This is the single front wheel of a small robot that rolls over pool floors at about 0.2 m/s. It turns on a fixed stainless pin, 6 mm in diameter, whose centre must ride 22 mm above the floor. The fork's legs stand 16.7 mm apart at the pin, and its crown passes 24 mm above the pin's centre.

Under water the wheel carries only about 2 N, but some 15 N when the robot stands dry on a terrace. It runs in chlorinated water with fine grit, without grease, and must not mark or cut a vinyl liner. The fork turns 15 degrees each way, so the wheel also scrubs sideways a little. The yearly need is 30,000.

With the pin 22 mm up, the diameter is 44 mm, which leaves 2 mm under the fork's crown. Acetal runs on wet stainless steel without grease, so the wheel needs no bush. The bore is 6.3 mm: 0.3 mm of play lets fine grit wash through. Over a 16 mm hub, 15 N presses with only 15 / (6 x 16) = 0.16 MPa. The hub leaves 0.35 mm to each fork leg and keeps the wheel upright.

The tread is 12 mm wide and crowned, so that no sharp edge meets the liner when the wheel is steered. A solid disc this wide would sink and cool slowly, so a 2.4 mm web joins hub and rim, with four 2 mm ribs on each side against side load. Both faces are alike. The wheel is moulded in two plates that part round the middle of the tread.

The model, in FreeCAD:

```python
"""Wheel."""

import math

import FreeCAD as App
import Part
from FreeCAD import Vector

DRAFT = 0.75
WHEEL_D, WHEEL_WIDTH, HUB_WIDTH, AXLE_D, RUN_PLAY = 44, 12, 16, 6, 0.3


def tan(degrees):
    return math.tan(math.radians(degrees))


def sketch(outline):
    """The face inside an outline."""
    corners = [Vector(u, 0, v) for u, v, _ in outline]
    bends = []
    for k, (_, _, r) in enumerate(outline):
        at = corners[k]
        back = (corners[k - 1] - at).normalize()
        on = (corners[(k + 1) % len(corners)] - at).normalize()
        half = back.getAngle(on) / 2
        run = r / math.tan(half)
        middle = at + (back + on).normalize() * (r / math.sin(half) - r) if r else at
        bends.append((at + back * run, middle, at + on * run))
    edges = []
    for k, bend in enumerate(bends):
        edges.append(Part.LineSegment(bends[k - 1][2], bend[0]).toShape())
        if outline[k][2]:
            edges.append(Part.Arc(*bend).toShape())
    return Part.Face(Part.Wire(edges))


def parted(u0, u1, v0, v1, start, parting, end, draft=DRAFT):
    """A box that narrows both ways from its parting line."""
    wires = []
    for h in (start, parting, end):
        by = abs(h - parting) * tan(draft)
        wires.append(Part.makePolygon([
            Vector(u0 + by, v0 + by, h),
            Vector(u1 - by, v0 + by, h),
            Vector(u1 - by, v1 - by, h),
            Vector(u0 + by, v1 - by, h),
            Vector(u0 + by, v0 + by, h),
        ]))
    return Part.makeLoft(wires, True, True)


def turned(outline):
    """An outline of (radius, place along the axis), revolved."""
    revolved = sketch(outline).revolve(Vector(0, 0, 0), Vector(0, 0, 1), 360)
    return Part.makeSolid(revolved.Shells[0])


d = WHEEL_D
width = WHEEL_WIDTH
hub_width = HUB_WIDTH
axle = AXLE_D
rim = 3.6
web = 2.4
spokes = 4

r, hole, hub = d / 2, (axle + RUN_PLAY) / 2, axle / 2 + 2.3
half = [(hole, hub_width / 2 - 0.4, 0), (hole + 0.4, hub_width / 2, 0), (hub - 0.2, hub_width / 2, 0), (hub, web / 2, 1), (r - rim, web / 2, 1),
        (r - rim + 0.2, width / 2, 0.4), (r - width / 12, width / 2, rim - 1.5)]
wheel = turned([*half, (r + width / 100, 0, 0.75 * width), *((u, -v, c) for u, v, c in reversed(half))])

spoke = parted(hub - 1, r - rim + 1, -1, 1, 0.8 - width / 2, 0, width / 2 - 0.8)
wheel = wheel.multiFuse([spoke.rotated(Vector(0, 0, 0), Vector(0, 0, 1), k * 360 / spokes) for k in range(spokes)])

result = wheel.removeSplitter()
Part.show(result)
```
